A glove's drives pull its pad toward the fingers. This strap goes round the wrist, where the hand is narrower, and keeps the pad from moving forward.

Datum: x toward the thumb, z up from the pad's top.

- Sewn under the pad, whose underside is at z = -4, between x = -20 and x = 2.
- First wearer's wrist: 70 × 52 mm, 200 mm round. Others: 155 to 205 mm.
- Pin buckle: its hinge bar is 1.6 mm wire with 12.2 mm of straight length, at x = -39.5, z = -39. The prong is 1.2 mm wire.
- A solid rivet, 3 mm in diameter with a grip of 3 mm, closes the strap round the bar.
- Worst tension: about 50 N, half the fault pull of 103 N.
- Worn on skin. One a year.

The buckle's bar has 12.2 mm of straight, so the strap is 12 mm wide. The rivet grips 3 mm, which makes two layers of 1.5 mm leather. Leather bends round the bar, and holes cut in it do not fray.

The weakest section is at the 3.1 mm rivet hole: (12 - 3.1) × 1.5 = 13.4 mm², so 50 N gives 3.7 MPa. Strap leather bears several times that.

Ten holes of 1.5 mm at 10.5 mm pitch fit the loop to wrists of about 140 to 230 mm. Three lie on the free tail, one on the prong and six further in. A 1.6 mm slot through the fold lets the prong swing, and the tail's tip is round so that it threads easily.

The strap is laser-cut flat with its holes, then shaped over a wrist form and folded round the buckle.

The model, in FreeCAD:

```python
"""Wrist strap. Its middle lies in the xz plane: round-tipped tail, loop round the wrist, and the fold that holds the buckle."""

import FreeCAD as App
import Part
from FreeCAD import Vector
from math import copysign, cos, radians, sin

PLY = 1.5
CORE_T = 1
PAD_UNDER = -2 * PLY - CORE_T
STRAP_T = 1.5
STRAP_W = 12
TAIL_X, TAIL_Z = -96, -46.5
STRAP_HOLE, STRAP_HOLE_PITCH, TAIL_HOLES = 1.5, 10.5, 3
LOOP_HOLES = 6  # inboard of the prong: with those of the tail the strap closes on 140 to 230 mm
BUCKLE_X = -39.5
BUCKLE_WIRE = 1.6
BUCKLE_L = 9.5
PRONG_WIRE = 1.2
PRONG_SLOT = 1.6
PRONG_CLEAR = 2.5
PRONG_R = (BUCKLE_WIRE + PRONG_WIRE) / 2 + 0.05
FOLD_R, FOLD_PINCH, FOLD_TAB = 1.5 * STRAP_T, 35, 7
HEEL_ANGLE, HEEL_R, HEEL_LEAD, WRIST_FLAT, WRIST_R = 50, 26, 2, 19, 22
STRAP_TOP = PAD_UNDER - STRAP_T / 2
STRAP_BOTTOM = TAIL_Z - (FOLD_R + HEEL_R) * (1 - cos(radians(HEEL_ANGLE))) - HEEL_LEAD * sin(radians(HEEL_ANGLE))
STRAP_RIGHT = BUCKLE_X + (FOLD_R + HEEL_R) * sin(radians(HEEL_ANGLE)) + HEEL_LEAD * cos(radians(HEEL_ANGLE)) + WRIST_FLAT
STRAP_LEFT = BUCKLE_X - FOLD_R + WRIST_R
BAR_Z = TAIL_Z - (STRAP_T + BUCKLE_WIRE) / 2 - 0.7 + BUCKLE_L
FOLD_LEAD = (2 * FOLD_R * cos(radians(FOLD_PINCH)) - STRAP_T - 0.05) / sin(radians(FOLD_PINCH))
STRAP_RUNS = [BUCKLE_X - TAIL_X, (-HEEL_ANGLE, FOLD_R), HEEL_LEAD, (HEEL_ANGLE, HEEL_R), WRIST_FLAT,
              (180, (STRAP_TOP - STRAP_BOTTOM) / 2), STRAP_RIGHT - STRAP_LEFT, (90, WRIST_R),
              STRAP_TOP - WRIST_R - BAR_Z, (180 + FOLD_PINCH, FOLD_R), FOLD_LEAD, (-FOLD_PINCH, FOLD_R), FOLD_TAB]
RIVET_HOLE = 3.1
RIVET_RISE = 8.5


def run_length(run):
    return abs(radians(run[0])) * run[1] if isinstance(run, tuple) else run


def heading(angle):
    """The unit vector at that angle from x towards z."""
    return Vector(cos(radians(angle)), 0, sin(radians(angle)))


def centre_line(start, angle, runs):
    """The edges of a path of straights and bends in the xz plane."""
    at, edges = Vector(start[0], 0, start[1]), []
    for run in runs:
        if isinstance(run, tuple):
            turn, r = run
            arm = angle - copysign(90, turn)
            centre = at - heading(arm) * r
            end = centre + heading(arm + turn) * r
            edges.append(Part.Arc(at, centre + heading(arm + turn / 2) * r, end).toShape())
            angle += turn
        else:
            end = at + heading(angle) * run
            edges.append(Part.LineSegment(at, end).toShape())
        at = end
    return edges


def point_and_normal(edge, t):
    """The point at the share t of the edge, and the normal to its left in the xz plane."""
    u = edge.FirstParameter + t * (edge.LastParameter - edge.FirstParameter)
    way = edge.tangentAt(u)
    return edge.valueAt(u), Vector(-way.z, 0, way.x)


def strip(edges, thickness, width):
    """A strip of that thickness and width along the edges."""
    def side(edge, t, offset):
        point, normal = point_and_normal(edge, t)
        return point + normal * offset

    def rim(edge, offset):
        if isinstance(edge.Curve, Part.Line):
            return Part.LineSegment(side(edge, 0, offset), side(edge, 1, offset)).toShape()
        return Part.Arc(*(side(edge, t, offset) for t in (0, 0.5, 1))).toShape()

    half = thickness / 2
    left = [rim(e, half) for e in edges]
    right = [rim(e, -half) for e in reversed(edges)]
    start, end = [Part.LineSegment(side(e, t, half), side(e, t, -half)).toShape() for e, t in ((edges[0], 0), (edges[-1], 1))]
    face = Part.Face(Part.Wire(left + [end] + right + [start]))
    return face.translated(Vector(0, -width / 2, 0)).extrude(Vector(0, width, 0))


def strap_line():
    return centre_line((TAIL_X, TAIL_Z), 0, STRAP_RUNS)


def strap_holes():
    """For each hole, the run that it lies in and its share of the way along that run."""
    holes = []
    for k in range(-TAIL_HOLES, LOOP_HOLES + 1):
        run, along = 0, STRAP_RUNS[0] - PRONG_R + k * STRAP_HOLE_PITCH
        while along > run_length(STRAP_RUNS[run]):
            run, along = run + 1, along - run_length(STRAP_RUNS[run])
        holes.append((run, along / run_length(STRAP_RUNS[run])))
    return holes


line = strap_line()
strap = strip(line, STRAP_T, STRAP_W)

# the round tip of the tail
tip = Part.makeBox(STRAP_W, STRAP_W + 1, 2 * STRAP_T,
                   Vector(TAIL_X - STRAP_W / 2, -(STRAP_W + 1) / 2, TAIL_Z - STRAP_T))
tip = tip.cut(Part.makeCylinder(STRAP_W / 2, 4 * STRAP_T, Vector(TAIL_X + STRAP_W / 2, 0, TAIL_Z - 2 * STRAP_T)))
strap = strap.cut(tip)

for run, t in strap_holes():
    point, normal = point_and_normal(line[run], t)
    strap = strap.cut(Part.makeCylinder(STRAP_HOLE / 2, 2 * STRAP_T, point - normal * STRAP_T, normal))

# the prong's slot through the fold
slot_line = centre_line((BUCKLE_X - FOLD_R, BAR_Z + PRONG_CLEAR), -90, [PRONG_CLEAR, STRAP_RUNS[9], PRONG_CLEAR])
strap = strap.cut(strip(slot_line, STRAP_T + 0.4, PRONG_SLOT))

strap = strap.cut(Part.makeCylinder(RIVET_HOLE / 2, 4 * STRAP_T,
                                    Vector(BUCKLE_X - FOLD_R - 2 * STRAP_T, 0, BAR_Z + RIVET_RISE), Vector(1, 0, 0)))

result = strap.removeSplitter()
Part.show(result)
```
